The robot drives on pool tile and climbs walls on two of these. Each runs round two wheels and must go on and off by hand, with no adjuster on the chassis.

The wheels' axles are 286 mm apart and fixed. Rim radius is 61 mm, width 42 mm. Each rim has 44 notches, open at the wheel's inner edge and 16 mm long: 5.9 mm wide at the rim, 3.8 at the bottom, 3.8 deep. A fixed drum stands 1 mm inboard of that edge. Bodywork limits the outer radius to 69 mm round the axles.

Pull is 38 N in normal driving and 88 N at peak, at 0.2 m/s. Expect chlorinated water, sun and abrasive grout. Build rate: 60,000 a year.

With fixed axles and no adjuster, the loop itself must be the spring. It is injection moulded in TPU as one endless piece, so there is no joint to fail, and its free length is 8 mm short of the 965 mm path. That 0.8 % stretch should give about 30 N of tension.

The band is 3 mm thick and 42 mm wide: (88 + 30) / 126 mm² = 0.9 MPa at peak pull.

It bends about its middle, at radius 62.5 mm, where the wheel's notches are 8.93 mm apart. Dividing the fitted length by that pitch gives 108 teeth. They are 3.5 mm high, clear of the notch bottoms, and 15.5 mm long. The notches' closed ends stop them from moving outward and the drum stops them inward.

Outside are 47 cross lugs, 3 mm high, tapering from their roots to 2.8 mm at the tip. They bring the outer radius to 67 mm.

The model, in CadQuery:

```python
"""Track."""

import math
import cadquery as cq

AXLE_Y = 143
TRACK_W = 42
WHEEL_R, BAND_R, LUG_R = 61, 64, 67
LUGS = 47
NOTCHES = 44
PITCH_R = (WHEEL_R + BAND_R) / 2  # the band bends about its middle
TRACK_TEETH = NOTCHES + round(2 * AXLE_Y * NOTCHES / (math.pi * PITCH_R))  # 108 at 8.93 mm when fitted, the pitch of the notches
TOOTH_H, TOOTH_W = 3.5, 15.5  # the track's inner teeth: the notches' ends keep them from walking out, the drums from walking in
TRACK_STRETCH = 2  # each end of the free loop falls so far short of its wheel: 8 mm of stretch, 30 N in TPU of 90 Shore A


def turn(angle):
    return cq.Location((0, 0, 0), (0, 0, 1), angle)


def round_track(share):
    """Place on the middle line of the free loop, x pointing outward; share counts round from the end on -x."""
    end = AXLE_Y - TRACK_STRETCH
    arc, straight = math.pi * PITCH_R, 2 * end
    s = (share * 2 * (arc + straight) + arc / 2) % (2 * (arc + straight))
    half, s = divmod(s, arc + straight)
    if s < arc:
        place = cq.Location((-end, 0, 0)) * turn(90 + math.degrees(s / PITCH_R)) * cq.Location((PITCH_R, 0, 0))
    else:
        place = cq.Location((s - arc - end, -PITCH_R, 0)) * turn(270)
    return turn(180 * half) * place


inner, outer, span = WHEEL_R - PITCH_R, BAND_R - PITCH_R, 2 * (AXLE_Y - TRACK_STRETCH)

lug = (
    cq.Workplane("YZ", origin=(outer - 0.5, 0, TRACK_W / 2))
    .rect(2 * 3.8, TRACK_W - 2 * 0.3)
    .workplane(offset=LUG_R - BAND_R + 0.5)
    .rect(2 * 1.4, TRACK_W - 2 * 3)
    .loft(ruled=True, combine=True)
    .val()
)
tooth = (
    cq.Workplane("XY")
    .polyline([(inner + 0.5, -2.2), (inner + 0.5, 2.2), (inner - TOOTH_H, 1.2), (inner - TOOTH_H, -1.2)])
    .close()
    .extrude(TOOTH_W)
    .val()
)

lugs = [lug.moved(round_track(k / LUGS)) for k in range(LUGS)]
teeth = [tooth.moved(round_track(k / TRACK_TEETH)) for k in range(TRACK_TEETH)]

track = (
    cq.Workplane("XY")
    .slot2D(span + 2 * BAND_R, 2 * BAND_R)
    .extrude(TRACK_W)
    .cut(cq.Workplane("XY").slot2D(span + 2 * WHEEL_R, 2 * WHEEL_R).extrude(TRACK_W))
    .union(cq.Workplane("XY").newObject(lugs + teeth))
)

result = track
```
